Two side tubes carry this part at the top of a lantern, and a spring-loaded chimney slides up and down through it. Take the height where the tubes' centre lines meet it as zero: the chimney's sleeve is 54 mm in diameter with a groove 2 mm deep and 2.5 mm in radius down its side, 97° anticlockwise from a tube as seen from above, a guide ring 66.6 mm across is welded inside at 14.5 to 18.3 mm up, and the sleeve's air windows begin 25.5 mm up. Raised by 24 mm, the chimney's bell has a radius of 32.5 mm from 5.5 to 14 mm below zero and 39.2 mm at 22 mm below; the spring pushes up with 10.6 N, a bulb being changed can twist the chimney with 2 N m, the tubes must breathe when the welded frame is dipped in paint, and 100,000 are needed a year.

This is a stepped cup in 0.5 mm DC01, drawn in three stages, pierced, and then rolled at the rim. The upper wall has a 33.8 mm outer radius, which gives the guide ring its 66.6 mm seat. Below that the cup steps out to 36.3 mm and flares to 42.7 mm, so that the raised bell can enter without touching.

The top lies 20 mm above zero, below the chimney's windows. Its hole has a radius of 27.3 mm, 0.3 mm clear of the sleeve, and a tongue in it runs in the groove. If this tongue took the whole 2 N m, it would carry about 77 N at 26 mm, or roughly 60 MPa in its root.

An 8 mm hole behind each tube lets air out as the paint runs in. The skirt ends in a rolled bead, which stiffens it and hides the cut edge. A ring of 24 vents, 2.8 mm each, is pierced in the top.

CAD program (CadQuery, mm):

```python
"""Housing. Z = 0 is the lantern's foot, 237 mm below the brief's zero; the tubes lie along X."""

from math import copysign, cos, radians, sin, tan
import cadquery as cq

T = 0.5  # sheet
AIR_HOLE, AIR_Z = 8, 235  # each tube is vented into the housing
HOUSING_TOP, HOUSING_R, HOUSING_LOW_R, SKIRT_R = 257, 33.8, 36.3, 42.7
HOUSING = [(0, HOUSING_TOP), (HOUSING_R, HOUSING_TOP, 1.5), (HOUSING_R, 243, 3), (HOUSING_LOW_R, 239.5, 4), (HOUSING_LOW_R, 220.5, 3),
           (SKIRT_R, 213.8, 2)]
SKIRT_CURL = [(SKIRT_R, 211.5, 0.9), (SKIRT_R - 1.8, 211.5, 0.9), (SKIRT_R - 1.8, 213)]
VENTS, VENT_D, VENT_R = 24, 2.8, 30.3
CHIMNEY_R = 27
CHIMNEY_TURN = 52
KEY_R, KEY_DEPTH, KEY_TURN, GUIDE_PLAY = 2.5, 2, 45, 0.3  # a groove down the chimney's back runs on tongues of housing and guide ring
KEY_AT = CHIMNEY_R + KEY_R - KEY_DEPTH


def polar(angle, r):
    return (r * cos(radians(angle)), r * sin(radians(angle)))


def rounded(corners):
    """A closed outline of lines and arcs through corners; those to be rounded end in their radius."""
    points = [cq.Vector(*c[:2]) for c in corners]
    start = points[0]
    path = cq.Workplane("XZ").moveTo(start.x, start.y)
    for before, corner, after, given in zip(points, points[1:], points[2:] + points[:1], corners[1:]):
        if len(given) == 2:
            path = path.lineTo(corner.x, corner.y)
            start = corner
            continue
        way_in, way_out = (corner - before).normalized(), (after - corner).normalized()
        reach = given[2] * tan(way_in.getAngle(way_out) / 2)
        bend = corner - way_in * reach
        if (bend - start).Length > 1e-6:
            path = path.lineTo(bend.x, bend.y)
        start = corner + way_out * reach
        path = path.tangentArcPoint((start.x, start.y), relative=False)
    return path.close()


def inner(corners, t=T):
    """The corners of a wall's other face, t to the right."""
    ways = [(cq.Vector(*b[:2]) - cq.Vector(*a[:2])).normalized() for a, b in zip(corners, corners[1:])]
    moved = []
    for corner, u, v in zip(corners, ways[:1] + ways, ways + ways[-1:]):
        shift = (u + v) * (t / (1 + u.dot(v)))
        moved.append((corner[0] + shift.y, corner[1] - shift.x, *(r + t * copysign(1, u.cross(v).z) for r in corner[2:])))
    return moved


def pressing(corners, t=T):
    """A round shell about Z."""
    return rounded(corners + inner(corners, t)[::-1]).revolve(360, (0, 0), (0, 1))


def guide_hole():
    """The hole in which the chimney slides, with the tongue that keeps it from turning."""
    top = cq.Workplane("XY", origin=(0, 0, HOUSING_TOP))
    tongue = top.center(*polar(CHIMNEY_TURN + KEY_TURN, KEY_AT)).circle(KEY_R - GUIDE_PLAY).extrude(2 * T, both=True)
    return top.circle(CHIMNEY_R + GUIDE_PLAY).extrude(2 * T, both=True).cut(tongue)


vents = (
    cq.Workplane("XY", origin=(0, 0, HOUSING_TOP))
    .polarArray(VENT_R, 180 / VENTS, 360, VENTS)
    .circle(VENT_D / 2)
    .extrude(2 * T, both=True)
)
air_holes = cq.Workplane("YZ", origin=(0, 0, AIR_Z)).circle(AIR_HOLE / 2).extrude(SKIRT_R, both=True)

result = pressing(HOUSING + SKIRT_CURL).cut(guide_hole()).cut(vents).cut(air_holes)
```
